A robot drives onto its charging dock and two sprung contacts touch pads under it. Design the contact. Yearly need: 120,000.

Heights are from the floor, in mm, on the contact's vertical axis. The dock's plate has a 12.3 hole that opens at 6.8. Below 5.5 it widens to 14.6. The parked robot's pad lies at 10.62, and the contact should then be pushed down 1 from its free height. On the way in it may be pushed 1.2 lower still, onto fixed stops at 2.5, which stand 5 either side of the axis. A coil spring of 4.8 outside diameter stands on a floor at 1.3. It gives the wanted 1.5 N at 6.1 long.

The robot arrives sideways to the axis, so nothing may catch. Current is 1.5 A. A lead is soldered on from below. The contact must not come out upward.

The contact is a round, solid shape with a flange, made in large numbers, so it is cold-headed from wire. Brass C260 heads well and conducts. Nickel plating keeps the surface bright and hard against rubbing.

The tip is a cone of about 43 degrees with a 2 mm flat. A pad or edge that arrives from the side pushes it down instead of catching, and the flat gives the current a defined spot.

The body is 12 mm across in its 12.3 mm hole. Below it a flange, 14 mm across and 0.8 mm thick, stops under the hole's shoulder. The tip then stands at 11.62 mm, so the parked robot presses it down the wanted 1 mm. The flange's underside meets the lower stops after 1.2 mm more.

From below, a recess 3.7 mm deep takes the spring. Without it the spring would have only 2.4 mm of height. With it, the spring gets its 6.1 mm.

The part in build123d (millimetres):

```python
"""Dock contact."""

from build123d import *

BOTTOM = 11
PAD_T = 0.38
CONTACT_D = 12
CONTACT_LIFT = 1
MOUND = 6.8
CONTACT_FOOT, CONTACT_SEAT, CONTACT_TIP = MOUND - CONTACT_LIFT - 2.1, 7.4, BOTTOM - PAD_T


def turned(*points):
    """A section of (radius, height) revolved about z."""
    return Solid.revolve(Face(Wire.make_polygon([(r, 0, z) for r, z in points])), 360, Axis.Z)


def contact_section():
    r = CONTACT_D / 2
    return ((0, CONTACT_SEAT), (2.7, CONTACT_SEAT), (3, CONTACT_FOOT), (r + 1, CONTACT_FOOT), (r + 1, CONTACT_FOOT + 0.8), (r, CONTACT_FOOT + 0.8), (r, CONTACT_FOOT + 2.3), (1, CONTACT_TIP), (0, CONTACT_TIP))


with BuildPart() as part:
    add(turned(*contact_section()))

result = part.part
```
